Soft stop pads of 44 x 36 x 16 mm have to be replaceable on the cast horns of a robot arm, so each pad is glued to a carrier that screws on. From the pad's centre, the horn has two M5 threads at ±11 along the 44 mm side, and at the narrowest its flat face reaches only 20 one way and 17 the other before it rounds off. The pad has 10 mm holes over the screws for their heads. At worst the arm presses with 65.6 kN, spread over the pad. With four stops to an arm, 1,200 are needed a year.

The carrier has the pad's own outline, 44 x 36 mm, so the whole pad is backed and glued. Its thickness comes from the overhang. The pad's net area is 1,427 mm², so it presses with 46 MPa, and the plate stands up to 5 mm past the horn's flat. Bending there is 46 × 5² / 2 / (4² / 6) = 216 MPa in a 4 mm plate, just under the 235 at which S235 yields. A 3 mm plate would reach 383 and bend.

Two 5.5 mm holes take the M5 screws, whose heads sit on the steel inside the pad's holes. The screws only locate the plate, because the blow presses it onto the horn.

It is a flat laser-cut blank, tumbled and zinc-plated.

The part in CadQuery (millimetres):

```python
"""Stop plate."""

import cadquery as cq

M5_CLEAR = 5.5


def pair(apart, x=0.0, y=0.0):
    return [(x - apart / 2, y), (x + apart / 2, y)]


STOP_PAD = (44, 36, 16)
STOP_PLATE_T = 4
STOP_PAD_HOLES = pair(22)

result = (
    cq.Workplane("XY")
    .rect(*STOP_PAD[:2])
    .extrude(STOP_PLATE_T)
    .edges("|Z")
    .fillet(1)
    .faces(">Z")
    .workplane(origin=(0, 0, STOP_PLATE_T))
    .pushPoints(STOP_PAD_HOLES)
    .hole(M5_CLEAR)
)
```
